- Seals the seam between a motor's square laminated stator and the casting at either end of it. The same part serves both joints: 24,000 a year.
- Measured from the shaft axis, the casting bears on the stator over a land 52 mm square with 12 mm corner radii. Outside the land there is a gap of 1.0 mm.
- The stator's outside is 57.2 mm square with 4 mm corners; nothing may stand out of the seam.
- At 24.8 mm each way from the axis, 3 mm screws pass through two opposite corners and a 3 mm dowel through a third.
- The two screws give 4,200 N in all. Most of it must stay on the metal land.
- Water jets to IP65, and oil splashes.

A flat gasket squeezed over its whole area would take too much of the clamp, so only a round bead seals. It is 1.3 mm thick in the 1.0 mm gap, a squeeze of 23%. Its path is 192 mm long; at an estimated 2 N/mm it takes about 400 N of the 4,200.

The bead runs 0.1 mm outside the land and passes inside the screws, so the screw holes need no seal of their own.

A web 0.8 mm thick reaches out from the bead to 57 mm square. It lies loose in the gap, fills the seam and has four 3.1 mm holes that place the gasket on screws and dowel. Four equal holes mean that it fits any way round.

It is compression moulded in nitrile, which stands the oil, and parted in the middle of the web.

The part in CadQuery (millimetres):

```python
"""Stack gasket. Only its round bead is squeezed, by about 400 N of the tie screws' 4200; the thinner web rings the screws and fills the seam. z = 0 is its middle."""

import cadquery as cq

CORNER = 4
SCREW_XY = 24.8  # two tie screws on one diagonal, the dowel in one corner of the other
LAND, LAND_R = 52, 12
GASKET_BEAD = 1.3
GASKET_WEB = 0.8
GASKET_SIDE = 57
BEAD_OUT = GASKET_BEAD / 2 + 0.1
DOWEL_HOLE = 3.1


def corners(xy):
    return [(xy, xy), (-xy, xy), (-xy, -xy), (xy, -xy)]


half = LAND / 2 + BEAD_OUT
r = LAND_R + BEAD_OUT
flat = half - r  # half the length of a straight run

line = (
    cq.Workplane("XY")
    .moveTo(-flat, -half)
    .lineTo(flat, -half)
    .tangentArcPoint((r, r))
    .lineTo(half, flat)
    .tangentArcPoint((-r, r))
    .lineTo(-flat, half)
    .tangentArcPoint((-r, -r))
    .lineTo(-half, -flat)
    .tangentArcPoint((r, -r))
    .close()
)

# A round cord along the closed line.
cord = (
    cq.Workplane("YZ", origin=(-flat, -half, 0))
    .circle(GASKET_BEAD / 2)
    .sweep(line)
)

gasket = (
    cq.Workplane("XY")
    .box(GASKET_SIDE, GASKET_SIDE, GASKET_WEB)
    .edges("|Z")
    .fillet(CORNER)
    .faces(">Z")
    .workplane(origin=(0, 0, 0))
    .pushPoints(corners(SCREW_XY))
    .hole(DOWEL_HOLE)
    .cut(line.extrude(GASKET_WEB, both=True))
    .union(cord)
)

result = gasket
```
